A compass and a Wi-Fi antenna share an upright board, 15.6 x 19 x 1.0 mm, that this part must hold far from a drone's motor currents, about 132 mm from the body's axis and facing it. Heights are from the ground and y runs outward from that axis. The inner end beds in sealant in a socket 8.1 mm wide and 3.6 mm high that starts at y = 30.5 mm and is open below, at 74.5 mm. It leaves over the rim, at 74.5 mm, of a round wall whose inside is 37.3 mm from the axis; foam fills a step 0.6 mm deep on the inside of that rim. At the outer end, two guard bosses face down at x = ±22.8 mm, y = 132.7 mm, height 52.8 mm, and take 1.7 mm screws; the part also closes the gap between them against a 10 N side push. Two leads, 1.2 and 1.1 mm thick, run back hidden from view. The socket is wet in rain. Production is 20,000 a year.

Board holder, beam and crossbar come out of one mould in PA6, which is tough and doesn't disturb a compass or an antenna.

The beam is 7 mm wide and 3.5 mm high, and falls 5 mm on its way out. A channel 5 mm wide and 2.5 mm deep runs along its underside for both leads. It stops 1.2 mm short of the inner end, so water in the socket can't run into it. Sealant round the leads closes it over the wall and holds them up near the holder. Two hooks reach 1.6 mm down, the last 1.0 mm of it behind solid wall, with about 0.25 mm of play, and take an outward pull.

The holder is 18.6 mm wide and hangs from the beam to the crossbar. Its slot opens downward, where the board slides in, and toward the body, where the plugs need room. Lips at both sides keep the board from falling forward, and glue keeps it from sliding out.

The crossbar has an eye under each boss for its screw. Channel, slot and counterbores all open downward, so one core forms them.

The model, in CadQuery:

```python
"""Boom."""

import math
import cadquery as cq

ARM_LENGTH = 110
WALL = 1.2
DRAFT = 1
SEAM_Z = 74.5
SINK_CORNER = 1.8
EYE_R = 77.7
EYE_D = 4.9
EYE_SEAT_Z = 52.8
LINK_W, LINK_LOW_Z, LINK_TOP_Z, LINK_EYE_D = 3.2, 50.4, 54.6, 5.8
LINK_Y = (ARM_LENGTH + EYE_R) * math.sqrt(0.5)
LINK_HALF = (ARM_LENGTH - EYE_R) * math.sqrt(0.5)
LINK_SCREW_D, LINK_HEAD_D, LINK_HEAD_H = 1.7, 3.5, 1.2
BOOM_W, BOOM_H, BOOM_WALL, BOOM_DROP = 7, 3.5, 1.0, 5
BOOM_ROOT_Y, BOOM_BEND_Y, BOOM_HOOK_Y, BOOM_HOOK = 31, 40, 36.9, 1.6
HOLDER_W, HOLDER_FRONT_Y, HOLDER_BACK_Y, HOLDER_LIP, GUSSET_L = 18.6, 130.6, 134.8, 1.1, 7
BOOM_BOARD_W = 15.6
BOOM_BOARD_T = 1.0
BOOM_BOARD_Y = 132.6
BOOM_BOARD_TOP_Z = 71.2
BOOM_SLOPE = BOOM_DROP / (HOLDER_BACK_Y - BOOM_BEND_Y)


def lean(height, angle=DRAFT):
    """How far a drafted wall leans over its height."""
    return abs(height) * math.tan(math.radians(angle))


LINK_SCREWS = [(LINK_HALF, LINK_Y), (-LINK_HALF, LINK_Y)]


def cones(d, root_z, tip_z, draft=DRAFT):
    """A round boss or core pin at each link screw, d across at its root."""
    height = abs(tip_z - root_z)
    cone = cq.Solid.makeCone(
        d / 2, d / 2 - lean(height, draft), height, cq.Vector(0, 0, root_z), cq.Vector(0, 0, tip_z - root_z)
    )
    return cq.Workplane("XY").pushPoints(LINK_SCREWS).eachpoint(lambda loc: cone.moved(loc))


def pad(length, width, root_z, tip_z, corner=0, draft=DRAFT):
    """A drafted rib, pad or window, length (x) by width (y) at its root."""
    sketch = cq.Sketch().rect(length, width)
    if corner:
        sketch = sketch.vertices().fillet(corner)
    return cq.Workplane("XY", origin=(0, 0, root_z)).placeSketch(sketch).extrude(tip_z - root_z, taper=draft)


def link_bar():
    """The bar between two guards, with an eye under each guard's end."""
    return (
        pad(2 * LINK_HALF, LINK_W, LINK_LOW_Z, LINK_TOP_Z, draft=2)
        .translate((0, LINK_Y, 0))
        .faces(">Z").edges("|X").fillet(1)
        .cut(cones(EYE_D + 0.5, LINK_TOP_Z + 1, EYE_SEAT_Z, 2))
        .union(cones(LINK_EYE_D, LINK_LOW_Z, EYE_SEAT_Z))
        # Counterbored screw holes
        .cut(cones(LINK_HEAD_D, LINK_LOW_Z, LINK_LOW_Z + LINK_HEAD_H))
        .cut(cones(LINK_SCREW_D + 0.3, LINK_LOW_Z, EYE_SEAT_Z))
    )


def boom_z(y):
    """The height of the boom's underside."""
    return SEAM_Z - BOOM_SLOPE * max(y - BOOM_BEND_Y, 0)


def boom_band(low, high, start_y, end_y):
    """A side view along the boom, between two heights above its underside."""
    stations = [start_y, BOOM_BEND_Y, end_y]
    points = [(y, boom_z(y) + low) for y in stations] + [(y, boom_z(y) + high) for y in stations[::-1]]
    return cq.Workplane("YZ").polyline(points).close()


top_z = boom_z(HOLDER_FRONT_Y) + BOOM_H
rise, half = lean(top_z - LINK_LOW_Z, 0.6), HOLDER_W / 2

beam = boom_band(0, BOOM_H, BOOM_ROOT_Y, HOLDER_FRONT_Y + 0.5).extrude(BOOM_W, both=True)
# Hooks behind the wall's rim
hooks = (
    cq.Workplane("YZ")
    .polyline([
        (BOOM_HOOK_Y - 2.4, SEAM_Z),
        (BOOM_HOOK_Y, SEAM_Z),
        (BOOM_HOOK_Y - 0.1, SEAM_Z - BOOM_HOOK),
        (BOOM_HOOK_Y - 1.8, SEAM_Z - BOOM_HOOK),
    ])
    .close()
    .extrude(BOOM_W, both=True)
)
beam = beam.union(hooks).intersect(
    pad(
        BOOM_W + 0.1, HOLDER_BACK_Y - BOOM_ROOT_Y + 0.1, SEAM_Z - BOOM_DROP, SEAM_Z + BOOM_H + 1,
        corner=SINK_CORNER + 0.2,
    ).translate((0, (BOOM_ROOT_Y + HOLDER_BACK_Y) / 2, 0))
)

face = [(-half, LINK_LOW_Z), (half, LINK_LOW_Z), (half - rise, top_z), (-half + rise, top_z)]
holder = (
    cq.Workplane("YZ")
    .polyline([
        (HOLDER_FRONT_Y, LINK_LOW_Z),
        (HOLDER_BACK_Y, LINK_LOW_Z),
        (HOLDER_BACK_Y - rise, top_z),
        (HOLDER_FRONT_Y - rise, top_z),
    ])
    .close()
    .extrude(half, both=True)
    .intersect(
        cq.Workplane("XZ").polyline(face).close().extrude(-HOLDER_BACK_Y)
        .faces(">Z").edges("|Y").fillet(1.5)
    )
)

gusset = (
    cq.Workplane("XY", origin=(0, 0, top_z))
    .polyline([
        (BOOM_W / 2 - 0.5, HOLDER_FRONT_Y - GUSSET_L),
        (half - 2, HOLDER_FRONT_Y),
        (2 - half, HOLDER_FRONT_Y),
        (0.5 - BOOM_W / 2, HOLDER_FRONT_Y - GUSSET_L),
    ])
    .close()
    .extrude(-WALL)
)
part = beam.union(holder).union(link_bar()).union(gusset)

# Cable channel under the beam, closed at the root against the rain in the socket
part = part.cut(
    boom_band(-2 * BOOM_HOOK, BOOM_H - BOOM_WALL, BOOM_ROOT_Y + BOOM_WALL + 0.2, HOLDER_FRONT_Y + 0.6)
    .extrude(BOOM_W / 2 - BOOM_WALL, both=True)
)

# Slot for the board, open toward the body
part = part.cut(
    pad(BOOM_BOARD_W + 0.55, BOOM_BOARD_T + 0.5, LINK_LOW_Z, BOOM_BOARD_TOP_Z, draft=0.55)
    .translate((0, BOOM_BOARD_Y, 0))
).cut(
    pad(BOOM_BOARD_W - 2 * HOLDER_LIP + 0.5, 3.2, LINK_LOW_Z, BOOM_BOARD_TOP_Z, draft=0.6)
    .translate((0, BOOM_BOARD_Y - 1.6, 0))
)

result = part
```
